Design the bar that passes a crank's motion to the rear leg of a walking toy, twice in each toy and 200,000 times a year. It joins a 6 mm crank pin to a 4.6 mm rocker pin, 55.6 mm away. Depths count outwards from the toy's middle: crank and rocker end at 17.9 mm, a leg's disc of 12.5 mm radius turns about the crank pin from 20.7, and a fixed ring, reaching up to 15.6 mm from that pin, begins at 23.3. An 8 mm washer and a screw hold the bar on the rocker pin. A child who forces the leg loads the bar with 178 N, in tension or compression.

Both eyes turn on plastic pins, so the bar is moulded acetal with plain bores, 0.2 mm over their pins. Between crank and disc there is room for a strip 2.2 mm thick, from 18.2 to 20.4.

Tension is no trouble: each eye leaves 4.2 x 2.2 = 9.2 mm², so 178 N gives 19 MPa. Compression decides the shape. A plain strip 8 mm wide would buckle at 61 N over 55.6 mm. A rib 2 mm wide and 3 mm high on the outer face makes the middle about six times as stiff. With the ends left bare I estimate buckling near 196 N, a thin margin that needs a test.

The rib starts 15 mm from the crank pin, clear of the disc. Up to 17.5 mm it is only 2 mm high, so it passes under the fixed ring. It stops short of the washer at the other end. The tool's second side forms only the rib.

The model, in FreeCAD:

```python
"""Side bar."""

from math import dist, radians, sqrt, tan
import FreeCAD as App
import Part
from FreeCAD import Vector

DRAFT = 0.7
PLAY = 0.1
CRANK = (0, 70)
HIP = (60, 66)
ROCKER = 23
PIN_D = 4.6
CRANK_PIN_D = 6
WASHER_D = 8
BAR = (18.2, 20.4)
BAR_W, BAR_RIB = 8, (2, 3)
BAR_TOE, BAR_TOE_H = (15, 17.5), 2  # the rib's low end, measured from the crank pin, passes under the fixed ring outside the disc
BAR_L = round(sqrt(dist(CRANK, HIP) ** 2 - ROCKER ** 2), 1)
SLOPE = tan(radians(DRAFT))
NECK_R = 4


def fin(x, y, start, end):
    """A drafted rib along z: x and y are its limits at start."""
    grow = SLOPE * abs(end - start)
    ends = []
    for z, g in ((start, 0), (end, grow)):
        corners = [
            Vector(x[0] - g, y[0] - g, z),
            Vector(x[1] + g, y[0] - g, z),
            Vector(x[1] + g, y[1] + g, z),
            Vector(x[0] - g, y[1] + g, z),
        ]
        ends.append(Part.makePolygon(corners + corners[:1]))
    return Part.makeLoft(ends, True, True)


def bore(d, start, end, x):
    """A hole with a lead-in at its start."""
    lead = Part.makeCone(d / 2 + 0.3, d / 2, 0.31, Vector(x, 0, start - 0.01))
    hole = Part.makeCylinder(d / 2, end - start - 0.3, Vector(x, 0, start + 0.3))
    return lead.fuse(hole)


def flipped(p):
    """The point on the other side of the bar's centre line."""
    return Vector(p.x, -p.y, p.z)


eyes = ((0, CRANK_PIN_D), (BAR_L, PIN_D))

# outline: two round eyes, each blended into the straight sides
ends = []
sides = []
for (x, d), way in zip(eyes, (1, -1)):
    r = d / 2 + 2.2
    eye = Vector(x, 0, BAR[0])
    rise = BAR_W / 2 + NECK_R
    centre = eye + Vector(way * sqrt((r + NECK_R) ** 2 - rise ** 2), rise, 0)
    side = centre - Vector(0, NECK_R, 0)
    neck = eye + (centre - eye) * (r / (r + NECK_R))
    middle = centre + ((side + neck) * 0.5 - centre).normalize() * NECK_R
    ends.append([
        Part.Arc(side, middle, neck).toShape(),
        Part.Arc(neck, eye - Vector(way * r, 0, 0), flipped(neck)).toShape(),
        Part.Arc(flipped(neck), flipped(middle), flipped(side)).toShape(),
    ])
    sides.append(side)
lower = Part.LineSegment(flipped(sides[0]), flipped(sides[1])).toShape()
upper = Part.LineSegment(sides[1], sides[0]).toShape()
outline = Part.Wire(ends[0] + [lower] + ends[1][::-1] + [upper])

bar = Part.Face(outline).extrude(Vector(0, 0, BAR[1] - BAR[0]))
bar = bar.fuse(fin((BAR_TOE[0], BAR_L - WASHER_D / 2 - 1.5), (-BAR_RIB[0] / 2, BAR_RIB[0] / 2), BAR[1] + BAR_RIB[1], BAR[1] - 1))  # against buckling
bar = bar.cut(fin((0, BAR_TOE[1]), (-BAR_W / 2, BAR_W / 2), BAR[1] + BAR_TOE_H, BAR[1] + BAR_RIB[1] + 1))
for x, d in eyes:
    bar = bar.cut(bore(d + 2 * PLAY, BAR[0], BAR[1] + 1, x))

result = bar.removeSplitter()
Part.show(result)
```
